- Joins a cabinet door to its frame at one of three hinges, and is the axis the door turns on.
- It passes down through a door rib 6 mm thick, a nylon washer of 2 mm and a frame lug of 8 mm. Rib and lug are powder coated and have 10.4 mm holes.
- The washer carries the door's weight.
- Side load: 250 N, from the door's own moment plus someone leaning on its free edge with 300 N.
- Swing: 110 degrees.
- Must be fitted and removed from inside with the door open, using hand tools, and mustn't drop out if its retainer is lost.
- 1,800 a year.

A pin with a head on top stays in by gravity even if its retainer is lost, so the head rests on the rib and a DIN 6799 clip goes on below the lug. The shank is 10 mm, which leaves 0.4 mm in the holes for paint and free turning. The load acts over about 9 mm between the middles of rib and lug, so bending stress is 250 x 9 / 98 = 23 MPa, low for C45.

Between the head and the groove there are 16.8 mm for a 16 mm stack. The 0.8 mm over is for the paint on four faces. The groove is 8 mm across and 1.1 wide for the 1 mm clip, with 3 mm of tail beyond it. The tail's end is tapered by 1 mm a side to find the holes. The head is 14 mm across and 3 thick.

It is turned from bar in one go, tumbled and zinc plated.

CAD program (CadQuery, mm):

```python
"""Hinge pin."""

import cadquery as cq

LUG_T = 8
PIN_D = 10
WASHER_T = 2
CLIP_T = 1
RIB_T = 6

PIN_GRIP, PIN_TAIL, PIN_HEAD = LUG_T + WASHER_T + RIB_T + 0.8, 3, 14
PIN_GROOVE = (8, PIN_TAIL, PIN_TAIL + CLIP_T + 0.1)  # for a DIN 6799 8 clip


def grooved(body, d, low, high):
    ring = cq.Workplane("XY", origin=(0, 0, low)).circle(d).circle(d / 2).extrude(high - low)
    return body.cut(ring)


shank_length = PIN_GROOVE[2] + PIN_GRIP
shank = cq.Workplane("XY").circle(PIN_D / 2).extrude(shank_length).faces("<Z").chamfer(1)
head = cq.Workplane("XY", origin=(0, 0, shank_length)).circle(PIN_HEAD / 2).extrude(3)

result = grooved(shank.union(head), *PIN_GROOVE)
```
